- Turns the steering arm of a small RC car. Heights from the servo's underside.
- Below: fixed spigot 4.0 mm, top 20.9; through it a sensor shaft 2.0 mm, flatted to 1.5, top 23.8, to follow without play.
- Above: fixed bearing 5.86 mm, from 25.2 to 28.3.
- Driven by a glass-filled nylon pinion at 8.8 centres: 10 teeth, module 0.55, 25°, no shift, tips 6.66, from 18.8; ratio 22:10, backlash 0.05. A wheel 11.44 across lies above it from 23.05.
- Side walls 13.25 apart.
- Spigot and bearing are glass-filled nylon too; they and the teeth run in grease.
- Fixed stops from 22.9 up, 3.2 mm and more from the axis, must halt it at ±100°; each face lies 1.04 beyond the 100° radius.
- Arm: 25 straight teeth, 5.8 over, 5.4 root, tip at 32.2; 2 mm screw.
- 0.17 N m, 11 N sideways, 60 N down. 100,000 a year.

Wheel, journal, spline and stop tab come as one acetal moulding, which, once greased, slides well in plain bearings and on the nylon pinion. Joining separate pieces would add play.

The wheel has 22 teeth, 12.9 mm over the tips, which leaves 0.18 mm to each wall. I keep the journal at the spline's 5.8 mm, so the gear passes straight up through its bearing. At stall the spline's root sees 16 × 170 / (π × 5.4³) = 5.5 MPa in torsion, which is little.

A 4.06 bore turns on the spigot, and its end face takes the thumb's push. Above it a flatted socket grips the sensor shaft between three crush ribs, so the reading doesn't lag.

The tab is 2 mm wide and high and reaches 5 mm out, so it meets the stops over 1.8 mm. A groove from below cores the thick hub. The screw gets a 1.6 mm pilot hole, 7 deep, which stops short of the socket.

The model, in CadQuery:

```python
"""Output gear. Here z = 0 is the gear's underside, 18 mm above the servo's; the pinion lies toward -x."""

import math
import cadquery as cq

DRAFT = 0.5
ROOT_R = 0.3
SLIP = 0.15
END_PLAY = 0.2
LEAD_IN = 0.3
CRUSH, CRUSH_R, CRUSH_RAMP, CRUSH_RAMP_ANGLE = 0.1, 0.35, 0.8, 8  # pointed ribs that yield to what they hold
ROOF_Z = 27.7
BOSS_H = 0.6
COLLAR_Z = 25.2
SPLINE_D = 5.8
SPLINE_TOP = 32.2
SPLINE_ROUND = 0.6
SPLINE_TEETH, SPLINE_ROOT_D, SPLINE_LAND = 25, 5.4, 0.1
OUTPUT_CENTRES = 8.8
TIP_CLEARANCE = 0.25
MODULE, PINION, WHEEL, PRESSURE_ANGLE = 0.55, 10, 22, 25
PINION_SHIFT, PINION_TIP, WHEEL_TIP, BACKLASH = 0, 6.66, 12.9, 0.05
JOURNAL_PLAY = 0.06
GEAR_GAP = 0.25
SPIGOT_D = 4
SPIGOT_TOP = 20.9
GEAR_1_Z = 15.7
WHEEL_1_W = 0.8
WHEEL_2_W = 1.8
MESH_4_W = 4
OUTPUT_Z = 18
GROOVE_D = 6.7
GROOVE_W = 1
TAB_W, TAB_R, TAB_H = 2, 5, 2
HORN_SEAT_D, HORN_SEAT_DEPTH = 3.2, 0.3
HORN_PILOT_D, HORN_PILOT_DEPTH = 1.6, 7
POT_SHAFT_D = 2
POT_FLAT = 1.5
POT_SHAFT_TOP = 23.8
POT_GRIP = 1.8
SOCKET_RIB_PITCH = 1
SLOPE = math.tan(math.radians(DRAFT))
FIT = SLIP / 2  # on each side
GEAR_2_Z = GEAR_1_Z + WHEEL_1_W + GEAR_GAP
GEAR_3_Z = GEAR_2_Z + WHEEL_2_W + GEAR_GAP
WHEEL_4_TOP = GEAR_3_Z + MESH_4_W
WHEEL_4_W = WHEEL_4_TOP - OUTPUT_Z


def level(z):
    return cq.Workplane("XY", origin=(0, 0, z))


def lead_in(d, depth=LEAD_IN):
    """Chamfers the mouth of a hole of that diameter."""
    mouth, throat = (d + depth) / 2, d / 2 - FIT
    return cq.Workplane(obj=cq.Solid.makeCone(mouth, throat, depth + 2 * FIT))


def crush_rib(length):
    """A pointed rib with a ramp at its lower end. Its edge hangs from the origin, and its back lies toward +x."""
    return (
        cq.Workplane(cq.Plane((CRUSH_R, 0, 0), (-1, 0, 0), (0, 0, -1)))
        .polygon(3, 2 * CRUSH_R)
        .extrude(length)
        .faces("<Z")
        .wires()
        .toPending()
        .extrude(CRUSH_RAMP, taper=CRUSH_RAMP_ANGLE)
    )


def involute(angle):
    return math.tan(angle) - angle


def teeth(count, shift, tip_d, mate_tip_d, turn):
    """Involute teeth whose flanks blend into one full arc at the root; one of them points along the angle turn."""
    alpha = math.radians(PRESSURE_ANGLE)
    base_r, tip_r = MODULE * count / 2 * math.cos(alpha), tip_d / 2
    root_r = OUTPUT_CENTRES - mate_tip_d / 2 - MODULE * TIP_CLEARANCE
    half_at_base = (math.pi / 2 + 2 * shift * math.tan(alpha) - BACKLASH / MODULE / 2) / count + involute(alpha)

    def pressure(r):
        return math.acos(min(base_r / r, 1))

    def half(r):
        return math.degrees(half_at_base - involute(pressure(r)))

    def arc_bottom(r):
        """The lowest radius of the arc that is tangent to both flanks of a gap at r."""
        gap = math.pi / count - math.radians(half(r))
        return r * (math.cos(gap) - math.sin(gap) * math.tan(math.pi / 4 - (gap + pressure(r)) / 2))

    def point(r, angle):
        return r * math.cos(math.radians(angle)), r * math.sin(math.radians(angle))

    foot_r = root_r
    for halving in range(1, 25):
        foot_r += math.copysign(MODULE / 2 ** halving, root_r - arc_bottom(foot_r))
    start_r = max(base_r, foot_r)
    radii = [start_r + (tip_r - start_r) * (k / 4) ** 1.5 for k in range(5)]
    pitch = 360 / count
    plan = cq.Workplane("XY").moveTo(*point(foot_r, turn - half(start_r)))
    for middle in (turn + k * pitch for k in range(count)):
        rising = [point(r, middle - half(r)) for r in radii]
        falling = [point(r, middle + half(r)) for r in reversed(radii)]
        if foot_r < base_r:
            plan = plan.lineTo(*rising[0])
        plan = (
            plan.spline(rising[1:], includeCurrent=True)
            .threePointArc(point(tip_r, middle), falling[0])
            .spline(falling[1:], includeCurrent=True)
        )
        if foot_r < base_r:
            plan = plan.lineTo(*point(foot_r, middle + half(base_r)))
        plan = plan.threePointArc(
            point(root_r, middle + pitch / 2), point(foot_r, middle + pitch - half(start_r))
        )
    return plan.close()


def wheel_teeth(toward):
    """The stage's wheel, shifted to suit the centre distance, with a gap toward its pinion."""
    alpha, mean_count = math.radians(PRESSURE_ANGLE), (PINION + WHEEL) / 2
    working_angle = math.acos(MODULE * mean_count * math.cos(alpha) / OUTPUT_CENTRES)
    shift = (involute(working_angle) - involute(alpha)) * mean_count / math.tan(alpha) - PINION_SHIFT
    return teeth(WHEEL, shift, WHEEL_TIP, PINION_TIP, toward + 180 / WHEEL)


def flatted_shaft(z, play=0.0):
    """Section of the potentiometer's shaft where it enters the output gear."""
    r, flat = (POT_SHAFT_D + play) / 2, POT_FLAT - (POT_SHAFT_D - play) / 2
    y = math.sqrt(r ** 2 - flat ** 2)
    return level(z).moveTo(flat, -y).threePointArc((-r, 0), (flat, y)).close()


spline_z, top = ROOF_Z + BOSS_H - OUTPUT_Z, SPLINE_TOP - OUTPUT_Z
seat_z, socket_z = SPIGOT_TOP + END_PLAY / 2 - OUTPUT_Z, POT_SHAFT_TOP + END_PLAY - OUTPUT_Z

# Journal and spline
gear = cq.Workplane("XY").circle(SPLINE_D / 2).extrude(top).faces(">Z").edges().fillet(SPLINE_ROUND)
gap = SPLINE_D - SPLINE_ROOT_D
notch = (
    level(spline_z)
    .polyline([(0, -SPLINE_LAND / 2), (gap * 0.75, -gap), (gap * 0.75, gap), (0, SPLINE_LAND / 2)])
    .close()
    .extrude(top - spline_z)
    .translate((SPLINE_ROOT_D / 2, 0, 0))
)
for k in range(SPLINE_TEETH):
    gear = gear.cut(notch.rotate((0, 0, 0), (0, 0, 1), k * 360 / SPLINE_TEETH))

# Wheel, hub and stop tab; the wheel is cored from below
gear = gear.union(wheel_teeth(180).extrude(WHEEL_4_W))
hub_h = COLLAR_Z - WHEEL_4_TOP
hub = cq.Solid.makeCone(SPLINE_D / 2 + SLOPE * hub_h, SPLINE_D / 2, hub_h, pnt=cq.Vector(0, 0, WHEEL_4_W))
gear = gear.union(cq.Workplane(obj=hub))
gear = gear.union(level(WHEEL_4_W).box(TAB_R, TAB_W, TAB_H, centered=(False, True, False)))
groove = (
    cq.Sketch()
    .push([(GROOVE_D / 2, seat_z / 2)])
    .trapezoid(GROOVE_W, seat_z, 90 - 2 * DRAFT)
    .reset()
    .vertices(">Y")
    .fillet(ROOT_R)
)
gear = gear.cut(cq.Workplane("XZ").placeSketch(groove).revolve(360, (0, 0, 0), (0, 1, 0)))

# Bearing bore on the fixed spigot
gear = gear.cut(cq.Workplane("XY").circle((SPIGOT_D + JOURNAL_PLAY) / 2).extrude(seat_z))
gear = gear.cut(lead_in(SPIGOT_D + JOURNAL_PLAY))

# Keyed socket for the potentiometer: two crush ribs on the flat and one behind it leave no lost motion
gear = gear.cut(flatted_shaft(seat_z, SLIP).extrude(socket_z - seat_z))
rib = crush_rib(POT_GRIP)
for y in (-SOCKET_RIB_PITCH / 2, SOCKET_RIB_PITCH / 2):
    gear = gear.union(rib.translate((POT_FLAT - POT_SHAFT_D / 2 - CRUSH, y, socket_z)))
gear = gear.union(
    rib.rotate((0, 0, 0), (0, 0, 1), 180).translate((CRUSH - POT_SHAFT_D / 2, 0, socket_z))
)

# Seat and pilot hole of the horn screw
gear = (
    gear.faces(">Z")
    .workplane(origin=(0, 0, top))
    .cboreHole(HORN_PILOT_D, HORN_SEAT_D, HORN_SEAT_DEPTH, HORN_PILOT_DEPTH)
)

result = gear
```
